A plug's housing turns endlessly round its pins. The live pole crosses the turning joint through this track, on which a spring slides.

- Yearly need: 500,000.
- Radii are from the turning axis. The spring covers r 12.1 to 14.7 and can wander 0.25 mm either way.
- It presses with 6 N, and with 9 N while the plug is pushed in.
- Current 15 A, for hours.
- The neutral conductor's outer edge is at r 10.15; keep 1.5 mm from it.
- The track will be set in a plastic holder of r 17.15, which needs an edge to grip outside the spring's path.
- A 14 AWG core is soldered on behind the track, just outside it. The hollow there is 6.0 mm deep from the track's face.

A flat ring gives the spring the same surface at every angle. It is stamped from 0.5 mm brass in a progressive die and silver plated, so that the sliding contact stays low in resistance.

The ring runs from r 11.7 to 15.4. Inside, that leaves 0.4 mm beyond the spring's path, more than the 0.25 of wander, and 1.55 mm to the neutral conductor. Outside, the last 0.3 mm is for the plastic holder to lap over.

The solder tab is bent from the same piece, so no joint is added. It is 3.8 wide and stands 5.4 mm back from the track's face, inside the 6.0 mm hollow. A 2.1 mm hole takes the stripped core before soldering. Beside the tab the ring is cut to a flat at 15.0, which frees the bend and still lies outside the spring's path.

CAD program (FreeCAD, mm):

```python
"""Live ring."""

import math

import FreeCAD as App
import Part
from FreeCAD import Vector

HEAD_R = 19
RING_T = 0.5
RING_BEND = 0.5
TAB_W = 3.8
TAB_H = 5.4
TAB_HOLE = 2.1
TAB_HOLE_Z = 3.6
LIVE_RING = dict(inner=11.7, outer=15.4, track=13.2, root=15.25)


def bent_strip(start, root, height, thickness, radius):
    """Section of a strip that runs out from start, bends up at root and ends at height."""
    outer = radius + thickness
    centre = Vector(root, 0, outer)
    diagonal = Vector(math.sqrt(0.5), 0, -math.sqrt(0.5))
    outer_bend = Part.Arc(Vector(root, 0, 0), centre + diagonal * outer, Vector(root + outer, 0, outer))
    inner_bend = Part.Arc(
        Vector(root + radius, 0, outer), centre + diagonal * radius, Vector(root, 0, thickness)
    )
    edges = [
        Part.makeLine(Vector(start, 0, 0), Vector(root, 0, 0)),
        outer_bend.toShape(),
        Part.makeLine(Vector(root + outer, 0, outer), Vector(root + outer, 0, height)),
        Part.makeLine(Vector(root + outer, 0, height), Vector(root + radius, 0, height)),
        Part.makeLine(Vector(root + radius, 0, height), Vector(root + radius, 0, outer)),
        inner_bend.toShape(),
        Part.makeLine(Vector(root, 0, thickness), Vector(start, 0, thickness)),
        Part.makeLine(Vector(start, 0, thickness), Vector(start, 0, 0)),
    ]
    return Part.Face(Part.Wire(edges))


ring = LIVE_RING

tab = bent_strip(ring["track"], ring["root"], TAB_H, RING_T, RING_BEND).extrude(Vector(0, TAB_W, 0))
tab.translate(Vector(0, -TAB_W / 2, 0))
tab = tab.cut(Part.makeCylinder(TAB_HOLE / 2, HEAD_R, Vector(0, 0, TAB_HOLE_Z), Vector(1, 0, 0)))

# The ring is cut back beside the tab's bend; the flat lies outside the spring's path.
front = ring["root"] - RING_T / 2
flat = Part.makeBox(HEAD_R - front, 2 * HEAD_R, RING_T, Vector(front, -HEAD_R, 0))
annulus = Part.makeCylinder(ring["outer"], RING_T).cut(Part.makeCylinder(ring["inner"], RING_T)).cut(flat)

result = annulus.fuse(tab).removeSplitter()
Part.show(result)
```
